A tracked robot's upper track run rests on rollers, and each roller needs a fixed axle standing out from the hull wall. The wall is 2 mm mild steel with a 16.2 mm hole and a rib behind it. Measured from the wall's outer face, two 15 x 32 x 9 ball bearings sit with their inner rings at 50 to 59 and 137 to 146, with a spacer between them. The inner rings stand still, slide on by hand and measure 20.4 across. A cap then clamps them from the outer end with an M10 screw that reaches in to 129. Jolts put 180 N on the roller's middle, 100 from the wall. Mud and water reach the axle. We need 240 a year.

The axle has to become part of a mild steel wall, so I make it of S235 and weld it in. A 16 mm spigot, 2 long, centres it in the hole.

From the wall it is 25 thick. It steps down to 20 for the last 8 before the first bearing, so that its shoulder touches only the inner ring. The bearing length is 14.97, a sliding fit. It ends at 145, which is 1 short of the outer bearing's face, so the cap clamps the rings and not the stub.

S235 rusts in mud and water, so the stub is painted with the hull as far as the shoulder. The bearing length and the thread are masked, because paint would fill the 0.03 of play under the rings. The bearing length is greased before the bearings slide on.

At the 15 mm root the load makes 180 × 50 = 9 N m, about 27 MPa, which is little for this steel. The end is tapped M10, 21 deep. I tap it first and then support it there with the tailstock, because a 15 mm bar this long would bend away from the tool.

The model, in build123d:

```python
"""Roller stub. The bearings' inner rings stand still, so they slide on; it ends 1 inside the outer one, and the cap clamps them."""

from build123d import *

TRACK_X = 345
ROLLER_L = 100
ROLLER_INSET = 4
B6002 = (15, 32, 9)
HULL_X = 245
HULL_T = 2
PITCH = {3: 0.5, 4: 0.7, 5: 0.8, 6: 1, 8: 1.25, 10: 1.5, 12: 1.75}
UNDER = (Align.CENTER, Align.CENTER, Align.MAX)


def outline(*corners, plane=Plane.XY):
    """A polygon; a corner's third number is its radius."""
    with BuildSketch(plane) as sketch:
        Polygon(*[c[:2] for c in corners], align=None)
        for c in corners:
            if c[2:]:
                fillet(sketch.vertices().sort_by_distance((*c[:2], 0))[0], c[2])
    return sketch.sketch


def half_section(*corners):
    """The section of a round piece about Z, from (diameter, z); a corner's third number is its chamfer."""
    plain, points = [Vector(c[0] / 2, c[1]) for c in corners], []
    for k, (here, c) in enumerate(zip(plain, corners)):
        sides = (plain[k - 1], plain[(k + 1) % len(plain)])
        points += [here + (side - here).normalized() * c[2] for side in sides] if c[2:] else [here]
    return outline(*[(p.X, p.Y) for p in points], plane=Plane.XZ)


def bored(d, depth, *spots):
    with Locations(*spots):
        Cylinder(d / 2, depth, align=UNDER, mode=Mode.SUBTRACT)


def tapped(d, depth, *spots):
    """A blind thread; its core hole runs three pitches further."""
    bored(d, depth, *spots)
    bored(d - PITCH[d], depth + 3 * PITCH[d], *spots)


shoulder, slip = TRACK_X - ROLLER_L / 2 - HULL_X, B6002[0] - 0.03
end = shoulder + ROLLER_L - ROLLER_INSET - 1
with BuildPart() as p:
    revolve(half_section((0, -HULL_T), (16, -HULL_T, 0.5), (16, 0), (25, 0), (25, shoulder - 8, 1), (20, shoulder - 8), (20, shoulder), (slip, shoulder),
                         (slip, end, 1), (0, end)), Axis.Z)
    tapped(10, 21, (0, 0, end))

result = p.part
```
